The sheet-steel skirt of a driverless truck, 2 mm thick, has a free lower edge along each side that boots and pallets can dent; it wants stiffening from outside. The skirt's outer face is 400 mm from the truck's centre. Its lower edge is 85 mm above the floor and runs from 65 mm to about 307 mm in front of the fork heel, where an opening for a safety scanner begins. The scanner's beam sweeps level at 80 mm and must stay free. The bumper's inner face is 435 mm from the centre. 400 pieces are needed a year, for left and right.

A dent bends the skirt's edge sideways, so the added metal should stand outward from it. A flat strip 8 mm wide and 3 mm thick, welded along the edge, has 3 x 8³ / 12 = 128 mm⁴ in that direction. The lowest 20 mm of bare 2 mm skirt has only 13 mm⁴.

The strip lies from 85 to 88 mm above the floor, so it ends level with the skirt's edge and leaves the beam its 5 mm. Seen from above, it stays 27 mm inside the bumper. Its length of 235 mm starts flush with the skirt's rear edge and stops about 7 mm before the scanner's opening.

The outer rear corner is rounded to 6 mm, because a hand or trouser leg meets it there. DC01 welds to the skirt without trouble. The strip is laser-cut and flat, so turning it over gives the piece for the other side.

The part in CadQuery (millimetres):

```python
"""Side lip. x runs from the truck's centre and y forward from the fork heel; z = 0 is the middle of the strip's thickness, 86.5 above the floor."""

import cadquery as cq

BODY_X = 400
COVER_Y0 = 65
SKIRT_LIP = (8, 3)
SIDE_LIP_END = 300

width, t = SKIRT_LIP
result = (
    cq.Workplane("XY")
    .workplane(offset=-t / 2)
    .moveTo(BODY_X, COVER_Y0)
    .lineTo(BODY_X + width, COVER_Y0)
    .lineTo(BODY_X + width, SIDE_LIP_END)
    .lineTo(BODY_X, SIDE_LIP_END)
    .close()
    .extrude(t)
    .edges("|Z and >X and <Y")
    .fillet(6)
)
```
